Our travelling beams are pulled by open toothed belts whose two ends meet at the beam. Design the piece that holds both ends there.

The belt is AT10, 32 mm wide: a 2 mm back with teeth 2.5 mm high at 10 mm pitch. Its back lies on a flat steel face, 124 mm long and 70 mm wide, in a plate 12 mm thick, and its teeth point away from that face. The belt's return run passes about 60 mm away on the tooth side. Each belt end pulls with up to 1,200 N, and the direction reverses at every stop. Allow 200 N a tooth. A fitter must be able to release one belt without disturbing the rest. Four a machine, so 40 a year.

At 200 N a tooth, 1,200 N needs six teeth, so the two ends together need twelve gaps at 10 mm pitch. With 2 mm over at each end the block is 124 mm long. It is 6061, milled in two set-ups and anodised; 40 a year does not pay for an extrusion die.

The belt's back lies in a 2 mm deep step, and the gaps go 2.5 mm deeper, with a 5 mm floor and flanks leaning 30 degrees. That leaves 5.5 mm of metal in the 10 mm block. The step is 43 mm wide for a 32 mm belt because each gap is cut with a tapered cutter, whose round run-out reaches about 20 mm from the middle.

Six M6 screws stand in two rows 56 mm apart, outside the step, and go into the plate behind. The 68 mm width gives them 6 mm from hole centre to edge. Taking them out frees this belt alone.

CAD program (CadQuery, mm):

```python
"""Wide belt clamp. Both ends of an open belt meet in it, with six teeth each."""

import math
import cadquery as cq

CLEARANCE = {6: 6.6}
BELT_WIDTH, BELT_THICKNESS, BELT_PITCH = 32, 2, 10
BELT_CLAMP = 12  # teeth in a clamp
BELT_GAP, BELT_FLANK = 5, 30  # a tooth gap's floor and the lean of its walls
CLAMP_WIDTH, CLAMP_SEAT = 68, 43
CLAMP_HEIGHT = 10
CLAMP_HALF = BELT_CLAMP * BELT_PITCH / 2 + 2

clamp = (
    cq.Workplane("XY")
    .box(2 * CLAMP_HALF, CLAMP_WIDTH, CLAMP_HEIGHT, centered=(True, True, False))
    .cut(
        cq.Workplane("XY").box(
            2 * CLAMP_HALF, CLAMP_SEAT, BELT_THICKNESS, centered=(True, True, False)
        )
    )
)

# Gaps for the belt's teeth, with round ends
depth = BELT_THICKNESS + BELT_PITCH / 4  # below the clamp's face
r = BELT_GAP / 2
mouth = r + depth * math.tan(math.radians(BELT_FLANK))
for i in range(BELT_CLAMP):
    x = (i - (BELT_CLAMP - 1) / 2) * BELT_PITCH
    gap = (
        cq.Workplane("XZ", origin=(x, BELT_WIDTH / 2, 0))
        .polyline([(-mouth, 0), (mouth, 0), (r, depth), (-r, depth)])
        .close()
        .extrude(BELT_WIDTH)
    )
    clamp = clamp.cut(gap)
    for y in (-BELT_WIDTH / 2, BELT_WIDTH / 2):
        end = (
            cq.Workplane("XZ", origin=(x, y, 0))
            .polyline([(0, 0), (mouth, 0), (r, depth), (0, depth)])
            .close()
            .revolve(360, (0, 0, 0), (0, 1, 0))
        )
        clamp = clamp.cut(end)

# Clearance holes
clamp = (
    clamp.faces(">Z")
    .workplane(origin=(0, 0, 0))
    .rarray(40, 2 * 28, 3, 2)
    .hole(CLEARANCE[6])
)

result = clamp
```
